- Earthed electrical screen over a ceramic pressure cell of about 11 pF; it also guards the cell during assembly.
- Datum z = 0: top of a steel collar, 21 across.
- On the collar stands a spigot 19.5 across and 3.5 high, its edge chamfered 0.4. A knurl raises its surface a little further. The screen must hold and make contact here without extra parts.
- The cell is 18 across and reaches z = 11.8.
- Two live pins, 0.6 across, rise through the screen at (0, 1.8) and (6.4, 1.8), up to z = 16.3. They must not touch it.
- A circuit board and a second screen start at z = 14.
- Dry air, 0 to 70 °C; 110 °C during a bake.
- 10,000 pieces a year.

A thin closed cup suits the job, and at this volume it is deep drawn from 0.4 mm DC01 sheet, pierced and tinned. The tin keeps the contact with the spigot free of rust.

The bore is 19.4 mm, 0.1 mm under the spigot. Pressing it on stretches the wall by at least 0.5%, past its yield point, so the grip changes little with the exact diameters. The rim stops on the collar, and the 20.2 mm outside diameter stays within it.

The cup is 13 mm high. Its roof clears the cell by 0.8 mm and ends 1 mm below the board; its wall clears the cell by 0.7 mm.

Two 2.4 mm holes leave 0.9 mm of air around the pins. The inner corner radius of 1.2 mm is three sheet thicknesses, which lets the metal draw without tearing.

The model, in OpenSCAD:

```openscad
// Cell can.

$fn = 96;

SPIGOT_D = 19.5;
PIN_Y = 1.8;
// x of the two live pins; both stand at y = PIN_Y
SENSE_X = 0;
DRIVE_X = 6.4;
CAN_H = 13;
CAN_T = 0.4;
CAN_R = 1.2;
CAN_HOLE = 2.4;
CAN_GRIP = 0.1;
eps = 0.01;

module cup(d, h, r) {
    rotate_extrude()
        hull() {
            square([d / 2, h - r]);
            square([d / 2 - r, h]);
            translate([d / 2 - r, h - r])
                circle(r);
        }
}

bore = SPIGOT_D - CAN_GRIP;

difference() {
    cup(bore + 2 * CAN_T, CAN_H, CAN_R + CAN_T);
    translate([0, 0, -eps])
        cup(bore, CAN_H - CAN_T + eps, CAN_R);
    for (x = [SENSE_X, DRIVE_X])
        translate([x, PIN_Y, -eps])
            cylinder(d = CAN_HOLE, h = CAN_H + 2 * eps);
}
```
